- A grip for one hand on the front of a sheet aluminium box, used to steady it while it is lifted or set down.
- It joins a flat upright wall of 1.9 mm aluminium at two points, 104 mm apart on a level line.
- A row of indicator lamps runs 31 mm above that line and must stay in view.
- Hand load: 150 N, outward or upward.
- Clean room, wiped down often, so no crevices or sharp edges.
- 360 a year.

A bent rod has no crevices and needs no fittings. It is 8 mm 5052 on two pads of the same alloy, which weld to the aluminium wall.

The rod comes out 29 mm from the wall, which leaves 25 mm behind it for fingers. Then it drops 38 mm before it crosses, so that hand and grip stay below the lamps.

The drop sets the stress. An outward pull of 150 N puts 75 N on each leg at a lever of 38 mm: 75 x 38 / 50.3 = 57 N/mm² at the weld. An upward pull has a lever of 24 mm from the pad's face and gives 36. The rod bears both even where welding has softened the alloy to a yield of 65. The bare wall does not: at the edge of a 3 mm fillet, 7 mm from the leg's axis, the moment of the outward pull alone bends the 1.9 mm sheet to 6 x 2850 / (2π x 7 x 1.9²) = 108 N/mm², and it dents. So each leg stands on a round 5052 pad, 40 mm across and 5 mm thick, with its outer edge rounded to 2 mm, welded all round to the wall's face; at the pad's rim the moment gives 38. The leg's straight pull of 75 N, in a sheet held some 100 mm away, adds 6 x 75 x (2.08 ln(100/20) - 1) / (4π x 1.9²) = 23, so the sheet sees 61, just under its softened yield. The pads reach 20 mm up, 11 mm short of the lamps' line. All four bends have a 16 mm centre-line radius, twice the rod's diameter, so one bending die makes them all.

CAD program (OpenSCAD, mm):

```openscad
// Match handle.

$fn = 96;

HANDLE_W = 104;
HANDLE_D = 8;
PAD_D = 40;  // the pads spread the legs' load over the thin wall
PAD_T = 5;
PAD_EDGE = 2;

half = HANDLE_W / 2;
reach = PAD_T + 24;

// The rod is welded onto the pads' faces; here its ends run into them, so that all is one solid.
match_handle_path = [
    [-half, -PAD_T / 2, 0], [-half, -reach, 0], [-half, -reach, -38],
    [half, -reach, -38], [half, -reach, 0], [half, -PAD_T / 2, 0]
];

// A vector turned about a unit axis.
function turned(v, axis, angle) =
    v * cos(angle) + cross(axis, v) * sin(angle) + axis * (axis * v) * (1 - cos(angle));

// The direction of the path from its point k to the next.
function along(points, k) = (points[k + 1] - points[k]) / norm(points[k + 1] - points[k]);

// The tube's circle, about the origin, square to leg k; the first leg runs along -y.
function section(points, d, k) =
    k == 0
        ? [for (i = [0 : $fn - 1]) d / 2 * [cos(360 * i / $fn), 0, sin(360 * i / $fn)]]
        : let (axis = cross(along(points, k - 1), along(points, k)))
          [for (p = section(points, d, k - 1)) turned(p, axis, 90)];

// A round bar along the points, with each square corner bent to the radius.
module tube(points, d, radius) {
    last = len(points) - 1;
    steps = ceil($fn / 4);

    rings = [
        [for (p = section(points, d, 0)) points[0] + p],
        for (k = [1 : last - 1])
            let (
                a = along(points, k - 1),
                b = along(points, k),
                axis = cross(a, b),
                centre = points[k] + radius * (b - a),
                profile = section(points, d, k - 1)
            )
            for (s = [0 : steps])
                [for (p = profile) centre + turned(p - radius * b, axis, 90 * s / steps)],
        [for (p = section(points, d, last - 1)) points[last] + p]
    ];
    count = len(rings);

    polyhedron(
        points = [for (ring = rings) for (p = ring) p],
        faces = [
            [for (i = [0 : $fn - 1]) i],
            for (j = [0 : count - 2])
                for (i = [0 : $fn - 1])
                    let (
                        n = (i + 1) % $fn,
                        low = j * $fn,
                        high = low + $fn
                    )
                    each [[low + i, high + i, high + n], [low + i, high + n, low + n]],
            [for (i = [$fn - 1 : -1 : 0]) (count - 1) * $fn + i]
        ],
        convexity = 4
    );
}

// A round pad on the wall's face, y = 0, with its outer edge rounded.
module pad(d, t, edge) {
    rotate([90, 0, 0])
        rotate_extrude()
            hull() {
                square([d / 2, t - edge]);
                square([d / 2 - edge, t]);
                translate([d / 2 - edge, t - edge])
                    circle(edge);
            }
}

for (x = [-half, half])
    translate([x, 0, 0])
        pad(PAD_D, PAD_T, PAD_EDGE);

tube(match_handle_path, HANDLE_D, 2 * HANDLE_D);
```
